A sheet-metal flank of a robot has a flange along its top that must be held beside a 20 mm steel frame tube, by two M6 flange bolts with 14.2 mm flanges. The 3 mm flange starts 2 mm from the tube's surface, and 22 mm from the tube it has turned down into the flank's side wall, with a 4 mm inside radius; its back face is level with the tube's axis. The holding piece sits under it, out of reach of a spanner, and bears only the flank's weight and shaking. The frame is welded and painted. Yearly need: 160.

Space across the flange is the problem. The flat part runs from 2 to 18 mm from the tube, and a 14.2 mm bolt flange must sit wholly on it. Centring the bolts 10 mm from the tube leaves about 1 mm on either side.

The tab itself ends at 18 mm, where the sheet starts to curve. That leaves 8 mm from the holes' centres to the edge, enough for a light panel. Along the tube there is no such limit, so the bolts are 32 mm apart and the tab is 48 mm long, which gives a good length of weld and keeps the flange from pivoting.

It is 6 mm S235, welded to the tube along its long straight edge. The M6 threads are in the tab because a nut couldn't be held. The two free corners have a 5 mm radius.

Laser cutting gives the outline; the holes are drilled and tapped in a jig and masked before coating.

CAD program (build123d, mm):

```python
"""Top tab."""

from functools import cache
from build123d import *

TAB_T = 6
TAB_EDGE = 12
TOP_TAB = [(-16, 10), (16, 10)]
DOWN = (Align.CENTER, Align.CENTER, Align.MAX)


def aim(at, out, across=None):
    return Plane(at, x_dir=across, z_dir=out).location


def outline(points):
    """A sketch through (x, y) or (x, y, corner radius)."""
    if sum(a[0] * b[1] - b[0] * a[1] for a, b in zip(points, [*points[1:], points[0]])) < 0:
        points = points[::-1]
    with BuildSketch() as sketch:
        Polygon(*[p[:2] for p in points], align=None)
        for radius in {p[2] for p in points if len(p) > 2}:
            fillet([sketch.vertices().sort_by_distance((*p[:2], 0))[0] for p in points if p[2:] == (radius,)], radius)
    return sketch.sketch


def on(z, points):
    return [(*p, z) for p in points]


def drill(points, d, depth, out=(0, 0, 1)):
    """Plain holes from points on a face whose normal is out."""
    with Locations(*[aim(p, out) for p in points]):
        Cylinder(d / 2, depth, align=DOWN, mode=Mode.SUBTRACT)


def make_tab(screws, edge=TAB_EDGE):
    """A tab, tapped M6, whose welded edge lies on the x axis."""
    left, right, top = min(x for x, _ in screws) - edge, max(x for x, _ in screws) + edge, max(y for _, y in screws) + edge
    with BuildPart() as part:
        extrude(outline([(left, 0), (right, 0), (right, top, 5), (left, top, 5)]), TAB_T)
        drill(on(TAB_T, screws), 6, TAB_T)
    return part.part


@cache
def make_top_tab():
    return make_tab(TOP_TAB, 8)


result = make_top_tab()
```
